- Four of these stand under a clock's glass cover. They guide it onto the base, and two of them hold the base when the clock is lifted by the cover.
- Datum: the deck's top face; heights are up.
- Above: a 1.5 mm frame rests on the deck, with a 2.2 mm hole. Over it is a post with an M2 thread, 6 mm deep. The peg must clamp frame to post.
- Below: a 6.0 mm hole through the deck, then a 6.4 mm hole in a plastic floor whose underside is at −5.4.
- A sliding latch, 1.2 mm thick with a fork 3.6 mm wide, lies against that underside.
- The user may bring the cover down 2 mm off centre.
- Load: 26 N for the whole clock, on two pegs.
- 40,000 a year, all alike.

Each latched peg carries 13 N. On the M2 thread's 2.07 mm² that is 6 MPa, so free-cutting brass C360 will do, turned in one piece with its thread.

The body is 5.6 mm, 0.2 mm clear all round in the deck. Its shoulder clamps the frame, and the stud reaches 4.5 mm into the post. The latch's fork takes a 3.2 mm neck. The groove runs from −5.2 to −6.8, which gives the latch 0.2 mm above and below.

Under the groove a land of 0.8 mm takes the pull, and then the end cones down to 1.6 mm at −11. A tip that small enters the 6 mm hole from up to 2.2 mm aside and draws the cover in.

A 1.5 mm cross hole takes a bar for tightening, so the round body needs no flats.

CAD program (CadQuery, mm):

```python
"""Peg."""

import cadquery as cq

M2 = 2
SHEET = 1.2
SKIRT_Z = 12.5
SKIRT_H = 25.5
PANEL_T = 1
FRAME_T = 2
LATCH_T = 1.2
UNDER_DECK_Z = SKIRT_Z + SKIRT_H
DECK_TOP = UNDER_DECK_Z + 2 * SHEET
FRAME_Z = UNDER_DECK_Z - PANEL_T
LATCH_Z = FRAME_Z - FRAME_T
POST_TAP = 6
PEG_D = 5.6
PEG_NECK = 3.2
PEG_TIP = 1.6
PEG_L = 11
TOMMY = 1.5
PEG_GROOVE = (LATCH_Z - DECK_TOP - LATCH_T - 0.2, LATCH_Z - DECK_TOP + 0.2)
PEG_OUTLINE = [(PEG_TIP, -PEG_L), (PEG_D, PEG_GROOVE[0] - 0.8), (PEG_D, PEG_GROOVE[0]), (PEG_NECK, PEG_GROOVE[0]), (PEG_NECK, PEG_GROOVE[1]),
               (PEG_D, PEG_GROOVE[1]), (PEG_D, 0), (M2, 0), (M2, POST_TAP - 0.3), (M2 - 0.6, POST_TAP)]


def turned(outline):
    points = [(0, outline[0][1]), *outline, (0, outline[-1][1])]
    return (
        cq.Workplane("XZ")
        .polyline([(d / 2, z) for d, z in points])
        .close()
        .revolve(360, (0, 0), (0, 1))
    )


tommy_hole = (
    cq.Workplane("YZ", origin=(0, 0, PEG_GROOVE[1] / 2))
    .circle(TOMMY / 2)
    .extrude(PEG_D, both=True)
)
peg = turned(PEG_OUTLINE).cut(tommy_hole)

result = peg
```
